A drone's battery holder is fixed to two anodised aluminium legs, 16 mm in diameter, at four places. At each place the printed holder has a half collar on the outer side of the leg, which ends 0.6 mm short of the leg's axis. You design the piece that closes it from the inner side.

Two M3 screws come through the holder, 17 mm either side of the leg's axis and square to it. Their tips reach 7 mm past the axis on your side. There is no room behind for a spanner once the pack's leads are in. Battery and holder weigh 2.3 kg; allow five times that in a hard landing, so 28 N along the leg at each place. The holder must not creep down the leg over months of vibration. Wet surroundings. 320 a year.

No spanner fits behind, so the screws must find their thread in the clamp itself. That and months of vibration speak for aluminium; a thread in nylon would relax.

The piece is a half collar with two ears. The bore is 16.1 mm for the drawn tube, with a wall of about 3 mm round it. The ears end 0.6 mm short of the leg's axis, which leaves 1.2 mm to the holder's half, so the screws squeeze the leg before the halves meet. The ears are 5.4 mm thick and 50 mm across overall. They are tapped M3 right through, and the screws fill the whole thread. The screws go in with medium threadlocker, as a plain thread, even in aluminium, can shake loose. Blends of 4.5 mm join ears and collar, where the clamping force bends them.

The section is the same all along, so I mill the profile from bar and face it to 9 mm, then tap both holes in a jig. The edges are tumbled so they do not mark the leg, and it is anodised.

CAD program (CadQuery, mm):

```python
"""Leg clamp."""

import cadquery as cq

TUBE_FIT = 0.1
LEG_D = 16
SLIT = 1.2
COLLAR_D = 22
SHOE_L = 50
SHOE_H = 9
SHOE_T = 6
SHOE_SCREW_Y = 17

shoe = cq.Workplane("XY").box(2 * SHOE_T, SHOE_L, SHOE_H).edges("|Z").fillet(2)

clamp = (
    cq.Workplane("XY")
    .circle(COLLAR_D / 2)
    .extrude(SHOE_H / 2, both=True)
    .union(shoe)
    .edges("|Z")
    .filter(lambda e: 1 < abs(e.Center().y) < COLLAR_D / 2)
    .fillet(4.5)
)

slit = (
    cq.Workplane("XY")
    .box(SHOE_L, 2 * SHOE_L, 2 * SHOE_H, centered=(False, True, True))
    .translate((-SLIT / 2, 0, 0))
)
leg = cq.Workplane("XY").circle((LEG_D + TUBE_FIT) / 2).extrude(SHOE_H, both=True)
screws = (
    cq.Workplane("YZ")
    .pushPoints([(s * SHOE_SCREW_Y, 0) for s in (-1, 1)])
    .circle(1.5)
    .extrude(COLLAR_D / 2, both=True)
)

result = clamp.cut(slit).cut(leg).cut(screws)
```
